Please close off the outer end of a crane's jib rail, 3 m above the floor, where the sawn aluminium section is open and sharp.

Measured from the middle of the rail's underside, the section is 60 mm wide up to 26 high, widens to 80 at 54, stays so to 122, and narrows to 44 at the top, 150 high. A T-slot opens in its top face, 22 wide at its widest and 16 deep, with a mouth 11 wide between lips 5 thick. M5 threads, 13 mm deep, wait in the rail's end at ±18.5 across and 139 up. Two more are in the aluminium end stop that sits flush inside the track, at ±9 across and 20 up. The stop has its own fixings for the trolley's blows. The air is dusty but dry. We build 60 cranes a year, with one cap each.

The cap covers a sawn edge and carries no working load, so 3 mm S235 sheet is enough. It is laser-cut, which follows the rail's bevelled outline without a tool, and zinc-plated.

The outline repeats the section, 80 x 150 mm overall, with its outer corners rounded to 3 mm.

Four 5.5 mm holes meet the M5 threads, two in the rail and two in the end stop. M5 x 12 screws reach 9 mm into the threads past the sheet. Tying the cap to the stop as well holds its lower half, where the open track offers no metal to screw into.

The top edge runs straight across the T-slot's end. A notch as wide and deep as the slot would bare the sawn ends of its two lips, each 5.5 wide and 5 high. Whatever slides in the slot goes in before the cap.

The rail's square lower corners stand 1.2 mm out past the cap's rounded ones, where a sawn edge could still cut. The rail's designer is therefore asked for a 0.5 mm chamfer round the outside of the sawn end, filed before the cap goes on.

CAD program (CadQuery, mm):

```python
"""Rail cap."""

import cadquery as cq

SIDES = (-1, 1)


def mirrored(half):
    """A whole outline from its right half."""
    return [*half, *((-x, y) for x, y in reversed(half))]


RAIL_H = 150
RAIL_W = 80
RAIL_SKIN = [(30, 0), (30, 26), (RAIL_W / 2, 54), (RAIL_W / 2, 122), (22, RAIL_H)]
RAIL_CAP_T = 3
RAIL_CAP_SCREWS, RAIL_CAP_LOW = [(s * 18.5, 139) for s in SIDES], [(s * 9, 20) for s in SIDES]  # the lower two go into the end stop


result = (
    cq.Workplane("XY")
    .polyline(mirrored(RAIL_SKIN))  # it covers the T-slot's sawn lips too
    .close()
    .extrude(RAIL_CAP_T)
    .edges("|Z")
    .fillet(3)
    .faces(">Z")
    .workplane(origin=(0, 0, 0))
    .pushPoints(RAIL_CAP_SCREWS + RAIL_CAP_LOW)
    .hole(2 * 2.75)
)
```
